What's wanted is the piece that closes a cable gland on the outside of a motor's plastic cover. All sizes are in mm from the middle of the gland's flat seat.

- Seat: 20.4 wide and 17 long, with nothing beyond its edges to lean on.
- In its middle is a socket, 9 across and 6 deep, holding a silicone bush 5.2 long. The piece must press the bush down to 4.8 and stay there.
- A lead 6 across passes through the middle and bends away just outside.
- The cover has two pilot holes for 2.2 tapping screws, 8 deep, at 6.8 to each side across the width.
- Pulls of 60 N on the lead; water jets; about 100 °C; 100,000 a year.

The bush has to end up 4.8 long in a socket 6 deep, so something must reach 1.2 inside. That is the nose, 8 across, on the underside of a flat plate. The plate comes to rest on the seat, so the squeeze is set by the moulding and not by how hard the screws are turned.

PA6-GF30, moulded and parted at the seat's face, gives plate, nose and holes in one shot. The nose tapers by 10° and finds its way into the socket.

The plate is 20.3 x 17 at its foot and 3.3 thick, with both ends sloping to a top 9.2 long. The lead's hole widens from 6.2 at the nose to 6.7 near the outside. Just there the lead bends and is pulled against the outer edge, which would cut into the jacket if it were sharp. It is rounded by 0.5, which still leaves over 0.6 to the recesses of the screw heads.

Each screw head sinks 0.9 into the plate, which leaves 2.4 under it. A 9.5 screw then reaches 7.1 into the 8 deep pilot hole. The plate's sides are plain. Nothing in the brief asks for a mark there, and a pit only 0.12 deep would lie across the mould's draw and catch as the piece leaves the mould.

CAD program (OpenSCAD, mm):

```openscad
// Encoder clamp. A gland: its screws drive the nose into the bush, which is shut in its socket and closes on the jacket.

$fn = 96;

MOULD_R = 0.5;
OUTLET_W = 20.4;
SEAT_L = 17;
CLAMP_T = 3.3;
CLAMP_TOP = 9.2;
CLAMP_SCREW_AT = 6.8;
CLAMP_SINK = 0.9;
CLAMP_NOSE = 1.2;
CLAMP_NOSE_D = 8;
ENCODER_CABLE = 6;
eps = 0.01;

function lean(height, angle) = height * tan(angle);

CLAMP_SCREWS = [[CLAMP_SCREW_AT, 0], [-CLAMP_SCREW_AT, 0]];

foot = SEAT_L / 2;
top = CLAMP_TOP / 2;
nose = CLAMP_NOSE_D / 2;

hole_bottom = ENCODER_CABLE / 2 + 0.1;
hole_top = ENCODER_CABLE / 2 + 0.4;
hole_angle = atan((hole_top - hole_bottom) / (CLAMP_NOSE + CLAMP_T));

// Radius from a wall leaning outwards by angle to the flat at z, which meet at r.
function bend(r, z, angle, steps = 24) =
    let (middle = r - lean(MOULD_R, angle) + MOULD_R / cos(angle))
    [for (i = [0:steps])
        let (a = 180 - angle - (90 - angle) * i / steps)
        [middle + MOULD_R * cos(a), z - MOULD_R + MOULD_R * sin(a)]];

module body() {
    outline = [[-foot, 0], [foot, 0], [foot - 0.1, 0.4], [top, CLAMP_T], [-top, CLAMP_T], [0.1 - foot, 0.4]];
    low = (OUTLET_W - 0.1) / 2;
    high = low - lean(CLAMP_T, 1);
    intersection() {
        rotate([90, 0, 90])
            linear_extrude(OUTLET_W, center = true)
                polygon(outline);
        rotate([90, 0, 0])
            linear_extrude(2 * SEAT_L, center = true)
                polygon([[-low, 0], [low, 0], [high, CLAMP_T], [-high, CLAMP_T]]);
    }
}

module clamp_nose() {
    root = bend(nose, 0, 10);
    rotate_extrude()
        polygon(concat(
            [[0, -CLAMP_NOSE], [nose - lean(CLAMP_NOSE, 10), -CLAMP_NOSE]],
            root,
            [[root[len(root) - 1][0], 1], [0, 1]]
        ));
}

module cable_hole() {
    // the lead bends over the hole's outer edge
    mouth = bend(hole_top, CLAMP_T, hole_angle);
    rotate_extrude()
        polygon(concat(
            [[0, -CLAMP_NOSE - eps], [hole_bottom - lean(eps, hole_angle), -CLAMP_NOSE - eps]],
            mouth,
            [[mouth[len(mouth) - 1][0], CLAMP_T + eps], [0, CLAMP_T + eps]]
        ));
}

module screw_hole() {
    translate([0, 0, -eps])
        cylinder(r = 1.2, h = CLAMP_T + 2 * eps);
    translate([0, 0, CLAMP_T - CLAMP_SINK])
        cylinder(r = 2.25, h = CLAMP_SINK + eps);
}

difference() {
    union() {
        body();
        clamp_nose();
    }
    cable_hole();
    for (at = CLAMP_SCREWS)
        translate(at)
            screw_hole();
}
```
